The cooling loop of our exhaust trap ends in the trap's base, and a bought pipe elbow brings the water to each end. We need the piece between elbow and base.

Measure from the base's underside. There a round seat, 25.3 mm across and 1 mm deep, surrounds an 11.5 mm water passage. The base is 304 stainless. The joint to it should never need resealing.

The elbow has a taper R1/4 male thread and enters 8 mm. Its other arm then runs level, 20 mm below your mouth, and carries a quick coupling 28 mm across that is worked by hand. The floor can come within 72 mm of the base. A bracket stands 21.5 mm from your axis.

Water is at 20 °C and up to 5 bar. The trap is baked at 150 °C with the water drained. We need 400 a year.

A weld needs no resealing, so this is a 304 turning that welds to the 304 base. Its 25 mm foot drops 1 mm into the seat with 0.15 mm a side, which centres it. A 1.5 mm cone below the foot melts into the bead.

The bore is 11.5 mm throughout, the same as the base's passage and the core size of an Rp1/4 thread. The thread is 12 mm deep for the elbow's 8 mm. It stops 11.5 mm short of the cone, away from the weld's shrinkage.

The 22 mm body leaves 4.4 mm of wall round the thread. Pressure hardly loads that: 0.5 × 6.6 / 4.4 = 0.75 MPa. The taper thread wedging the mouth open loads it more.

Standing 25 mm below the base, the socket puts the coupling 25 + 20 − 14 = 31 mm under it, which leaves room for fingers. The coupling still clears the floor by 13 mm.

The model, in FreeCAD:

```python
"""Water socket, drawn upside down: its mouth is at z = 0, the base's underside at z = -25."""

import FreeCAD as App
import Part
from FreeCAD import Vector

EDGE = 0.5
WELD_BEAD = 1.5
WELD_SEAT = 1
PIPE_D = 13.16
PIPE_CORE = 11.5
PIPE_THREAD_L = 12
SOCKET_D, SOCKET_L = 22, 25
SOCKET_FOOT_D = SOCKET_D + 2 * WELD_BEAD

# half section in the XZ plane, up the bore and down the outside
points = [
    Vector(PIPE_CORE / 2, 0, -SOCKET_L - WELD_SEAT),
    Vector(PIPE_CORE / 2, 0, -PIPE_THREAD_L),
    Vector(PIPE_D / 2, 0, -PIPE_THREAD_L),
    Vector(PIPE_D / 2, 0, 0),
    Vector(SOCKET_D / 2 - EDGE, 0, 0),
    Vector(SOCKET_D / 2, 0, -EDGE),
    # the foot sits in the base and melts into the bead
    Vector(SOCKET_D / 2, 0, -SOCKET_L + WELD_BEAD),
    Vector(SOCKET_FOOT_D / 2, 0, -SOCKET_L),
    Vector(SOCKET_FOOT_D / 2, 0, -SOCKET_L - WELD_SEAT),
]
profile = Part.Face(Part.makePolygon(points + points[:1]))
socket = profile.revolve(Vector(0, 0, 0), Vector(0, 0, 1), 360)

result = socket
Part.show(result)
```
